Cover the front of a humanoid robot's left shoulder. The cover swings with the arm, fore and aft and sideways, but does not turn with it about the arm's long axis. It carries no load beyond knocks.

Origin: where the arm's long axis crosses the shoulder's fore-and-aft roll axis; x forward, y outward, z up, arm hanging.

- A rear cover meets yours in the plane x = −14. Its 2.2 mm tapping screws come from behind at y 40, z −30 and at y ±37, z −78 (about).
- The upper arm's cover starts at z −85.5. There it is 90 mm deep and 86 mm wide, and the two should look continuous. It turns under yours about the arm's long axis, 150° each way.
- Inside sits the shoulder's hood, which swings fore and aft with your cover but not sideways. It has a radius of 38 mm round the roll axis, reaches forward to x 35, and runs inward to the trunk. From y −54.5 inward it widens to a disc of 49 mm radius round the shoulder's pitch axis, which runs sideways through the origin. The arm swings from 22° inward to 140° outward past it.

Stay within 50 mm of the arm's axis sideways. It should match painted neighbours. 50 a year.

This is a curved shell with bosses inside, needed 50 times a year, so a mould would not pay. I print it in PA12 powder and paint it. The wall is 2.6 mm.

As the arm lifts, the hood sweeps from the inner side over the top to the outer side. The cap is therefore open across its full width above z −22, back from x 37, which leaves 2 mm in front of the hood. On the inner side the opening runs down to z −73, for the inward swing: at 22° its lower edge passes about 2 mm below the hood's disc. What remains is a front panel, a full outer side below the opening, and a band at the bottom that ties them together.

The lower edge stops at z −84.5, 1 mm from the arm's cover, and has the same 90 × 86 mm outline.

Three 7.6 mm bosses have 1.7 mm pilot holes, 9 mm deep. The screws come from behind, so none shows in front.

CAD program (CadQuery, mm):

```python
"""Left front shoulder cap."""

import math
import cadquery as cq

ARM_SEAM = -85
SHOULDER_ROLL_FACE = -32
HOOD_FRONT = 35
WALL = 2.6
SEAM = 0.5
GAP = 2

# Rows: z, back, front, half width, fullness in front and at the back (2 an ellipse, 4 boxy)
SHOULDER_CAP = [
    (ARM_SEAM + SEAM, -45, 45, 43, 2.3, 2.3),
    (-45, -50, 51, 45, 2.7, 2.7),
    (-14, -52, 52, 45, 3.1, 3.2),
    (44, -51, 49, 44, 2.8, 3.4),
]
TOP = 46  # depth over which a barrel about x closes the top
SPLIT = -14  # x of the seam between its front and rear shell
FAR = 250


def outline(z, back, front, half, n_front, n_back):
    """One level of a skin: two splines that meet at its widest line."""
    edges, count = [], 12
    for depth, power in ((front, n_front), (back, n_back)):
        fine = []
        for k in range(401):
            t = k * math.pi / 400
            rise = math.sin(t) ** (2 / power) if 0 < k < 400 else 0
            fine.append(cq.Vector(depth * rise, half * math.copysign(abs(math.cos(t)) ** (2 / power), math.cos(t)), z))
        run = [0]
        for a, b in zip(fine, fine[1:]):
            run.append(run[-1] + (b - a).Length)
        points, i = [fine[0]], 0
        for k in range(1, count):
            s = run[-1] * k / count
            while run[i + 1] <= s:
                i += 1
            points.append(fine[i] + (fine[i + 1] - fine[i]) * ((s - run[i]) / (run[i + 1] - run[i])))
        points.append(fine[-1])
        ways = [cq.Vector(math.copysign(run[-1] / count, way * depth), 0, 0) for way in (1, -1)]
        edges.append(cq.Edge.makeSpline(points, tangents=ways, parameters=list(range(count + 1)), scale=False))
    return cq.Wire.assembleEdges(edges)


def closing(row, depth):
    """Rows that close the top over a depth, from the tip inward."""
    z, back, front, half, n_front, n_back = row
    for f in (0.15, 0.3, 0.45, 0.6, 0.75, 0.87, 0.95, 1):
        slow = 1 - (1 - f) ** 1.5 * 0.55
        yield z - depth * (1 - math.sqrt(1 - f * f)), back * slow, front * slow, half * f, n_front, n_back


def levels(inset=0):
    """The skin's rows at even steps, moved inward by inset, on curves that never overshoot the given rows."""
    rows = []
    for k, r in enumerate(SHOULDER_CAP):
        a, b = SHOULDER_CAP[max(k - 1, 0)], SHOULDER_CAP[min(k + 1, len(SHOULDER_CAP) - 1)]
        back, front, half = (
            r[i] + way * inset * math.hypot(1, (b[i] - a[i]) / (b[0] - a[0])) for i, way in ((1, 1), (2, -1), (3, -1))
        )
        rows.append((r[0], back, front, half, *r[4:]))
    bottom, *middle, top = rows
    bottom = (bottom[0] - abs(inset) / 4, *bottom[1:])
    top = (top[0] - inset, *top[1:])
    rows = [bottom, *middle, *reversed(list(closing(top, TOP - inset)))]

    steps = [math.hypot(b[0] - a[0], max(abs(v - u) for u, v in zip(a[1:4], b[1:4]))) for a, b in zip(rows, rows[1:])]
    rates = [[(v - u) / h for u, v in zip(a, b)] for a, b, h in zip(rows, rows[1:], steps)]
    slopes = [
        rates[0],
        *([2 * p * q / (p + q) if p * q > 0 else 0 for p, q in zip(a, b)] for a, b in zip(rates, rates[1:])),
        rates[-1],
    ]
    count = 2 * len(rows)
    for i in range(count):
        s, k = i * sum(steps) / (count - 1), 0
        while k < len(steps) - 1 and s > steps[k]:
            s, k = s - steps[k], k + 1
        t, h = s / steps[k], steps[k]
        yield [
            (1 + 2 * t) * (1 - t) ** 2 * a + t * (1 - t) ** 2 * h * p + t * t * (3 - 2 * t) * b + t * t * (t - 1) * h * q
            for a, b, p, q in zip(rows[k], rows[k + 1], slopes[k], slopes[k + 1])
        ]


def form(inset=0):
    """The solid inside a skin; with inset, the room inside its wall, which runs past an open end."""
    return cq.Workplane(obj=cq.Solid.makeLoft([outline(*row) for row in levels(inset)]))


def flank(z):
    """Half the width of the skin at the seam and z."""
    rows = list(levels())
    k = next(k for k in range(1, len(rows)) if rows[k][0] > z)
    t = (z - rows[k - 1][0]) / (rows[k][0] - rows[k - 1][0])
    _, back, _, half, _, power = (a + (b - a) * t for a, b in zip(rows[k - 1], rows[k]))
    return half * (1 - (SPLIT / back) ** power) ** (1 / power)


def opening(bottom, radius, y):
    """A cut from bottom upward, between two y, with its lower corners rounded."""
    rear, nose = SHOULDER_ROLL_FACE - 1, HOOD_FRONT + GAP
    return (
        cq.Workplane()
        .box(nose - rear, y[1] - y[0], 80 - bottom, centered=False)
        .translate((rear, y[0], bottom))
        .edges("|Y and <Z")
        .fillet(radius)
    )


SEAM_BOSS, SEAM_IN = 7.6, 5
TAPPING_PILOT, TAPPING_DEPTH = 1.7, 9

SHOULDER_CAP_SEAM = [(way * round(flank(z) - SEAM_IN, 1), z) for way, z in ((1, -30), (1, -78), (-1, -78))]

seam = cq.Workplane("YZ", origin=(SPLIT, 0, 0)).pushPoints(SHOULDER_CAP_SEAM)
bosses = seam.circle(SEAM_BOSS / 2).extrude(TAPPING_DEPTH + 2, both=True)
pilots = seam.circle(TAPPING_PILOT / 2).extrude(TAPPING_DEPTH)
front = cq.Workplane().box(FAR, 2 * FAR, 2 * FAR, centered=(False, True, True)).translate((SPLIT, 0, 0))

result = (
    form()
    .cut(form(WALL).cut(bosses))
    .cut(opening(-22, 5, (-FAR, FAR)))
    .cut(opening(-73, 10, (-80, 0)))
    .intersect(front)
    .cut(pilots)
)
```
